Please design a piston that must not rub. It belongs to the air cylinder that balances the vertical slide of a measuring machine, where seal friction would show up in the readings.

The cylinder is a honed stainless tube with a 25 mm H7 bore. It slides up and down past your part by 617 mm, at up to 300 mm/s. Your part stays still, on the M5 threaded end of a 5 mm rod that hangs from a floating joint; an M5 nut locks it from below. With your lower face as the datum, the cylinder's end piece comes down to 23 mm at the end of travel.

Air presses from above at 0.23 MPa, at most 0.4 MPa. Some leakage is fine; aim for less than 15 L/min of free air. The rod may hang slightly out of line. Annual need: 200.

With no seal ring allowed, a narrow gap has to hold the air. The piston is turned from phosphor bronze, which will not seize on stainless steel if the two touch.

Its diameter is 24.97 mm, 0.03 mm under the nominal bore. Over the 8 mm sealing land I estimate 5 L/min when centred and about 11 when it lies against one side, to be tested. A tube at the top of H7 has a gap of 0.051 mm and leaks about five times as much, which misses the aim, so tubes should be picked from the low end.

The piston is 16 mm high, 7 mm short of the end piece. Only the middle 8 mm seals. The outer 4 mm at each end taper by 0.4 mm in radius, so a slightly tilted piston does not dig in with an edge. A full-length land would allow half the tilt. The M5 thread runs right through.

The model, in CadQuery:

```python
"""Balance piston."""

import cadquery as cq

TUBE_BORE = 25
BALANCE_ROD_D = 5
PISTON_H = 16
PISTON_LAND = 8
SEAL_GAP = 0.03

PISTON_R, PISTON_END = (TUBE_BORE - SEAL_GAP) / 2, (PISTON_H - PISTON_LAND) / 2
PISTON_PROFILE = [(BALANCE_ROD_D / 2, 0), (PISTON_R - 0.4, 0), (PISTON_R, PISTON_END), (PISTON_R, PISTON_H - PISTON_END), (PISTON_R - 0.4, PISTON_H), (BALANCE_ROD_D / 2, PISTON_H)]

# it seals by its narrow gap alone, so that nothing rubs
piston = cq.Workplane("XZ").polyline(PISTON_PROFILE).close().revolve(360, (0, 0), (0, 1))

result = piston
```
